At the end of a classroom crane's boom, one piece joins the two side plates and carries the hook. Use the middle of its top edge as datum.

The side plates are 3 mm thick, 21 mm deep and centred 20 mm either side. Their upper edges lie 5 mm below the datum. Each has a notch 8 mm deep and 2.95 mm wide, open at the top, to take this piece from above.

The hook is a 3 mm plate on the centreline, also fitted from above. Its notch is 2.95 mm wide, opens downward and ends 5 mm below the datum. The load hangs 14 mm ahead of this piece and reaches 3.3 N when a pupil forces the boom.

Everything must push together by hand and hold without glue, and the load should tighten it. Make 10,000 a year.

Three plates cross here, and all the joints close downward, so halving notches suit them and need no fastener.

The piece is 3 mm plywood, laser-cut, 51 x 21 mm. It stands 4 mm past each side plate, so the outer notches have wood on both sides. Those notches open at the bottom edge and are 8 mm deep. They end 13 mm below the datum, exactly where the side plates' notches end. The hook's notch opens at the top and is 5 mm deep.

All three are 2.95 mm wide for a light press on 3 mm stock, with mouths flared by 0.6 mm a side to start them by hand.

Under the hook's notch 16 mm of depth remains. There 3.3 N between supports 40 mm apart gives 33 N mm over 128 mm³, or 0.3 MPa. The corners are rounded.

CAD program (build123d, mm):

```python
"""Cross plate, drawn lying flat: the origin is the middle of the top edge, on one face, and +Y is up."""

from build123d import *

PLY = 3  # set to the measured thickness of each batch: every notch follows it
GRIP = 0.05  # a push fit, of the notches
NOTCH = PLY - GRIP
LEAD_IN, LEAD_LENGTH = 0.6, 1.8  # at the mouth of a notch
SIDE_PLAY = 0.5  # between a side plate and the crane's upright post beside it
UPRIGHT_X = 23.5
BOOM_X = UPRIGHT_X - PLY - SIDE_PLAY
CROSS_WIDTH, CROSS_HEIGHT = 51, 21
CROSS_TOP_RADIUS, CROSS_BOTTOM_RADIUS = 4.5, 3
CROSS_PROUD = 5  # over the boom
BOOM_LAP = (CROSS_HEIGHT - CROSS_PROUD) / 2  # depth of the notches for the side plates
CROSS_LAP = 5  # the hook's notch in the cross plate


def notch(depth):
    """A tight halving notch that runs down from an edge on the X axis."""
    half = NOTCH / 2
    with BuildSketch() as cut:
        Polygon((-half - LEAD_IN, 0), (-half, -LEAD_LENGTH), (-half, -depth),
                (half, -depth), (half, -LEAD_LENGTH), (half + LEAD_IN, 0), align=None)
    return cut.sketch


boom_lap, hook_lap = notch(BOOM_LAP), notch(CROSS_LAP)
with BuildPart() as plate:
    with BuildSketch() as side:
        Rectangle(CROSS_WIDTH, CROSS_HEIGHT, align=(Align.CENTER, Align.MAX))
        fillet(side.vertices().group_by(Axis.Y)[-1], CROSS_TOP_RADIUS)
        fillet(side.vertices().group_by(Axis.Y)[0], CROSS_BOTTOM_RADIUS)
        add(hook_lap, mode=Mode.SUBTRACT)
        with Locations((-BOOM_X, -CROSS_HEIGHT), (BOOM_X, -CROSS_HEIGHT)):
            add(boom_lap, rotation=180, mode=Mode.SUBTRACT)
    extrude(amount=PLY)

result = plate.part
```
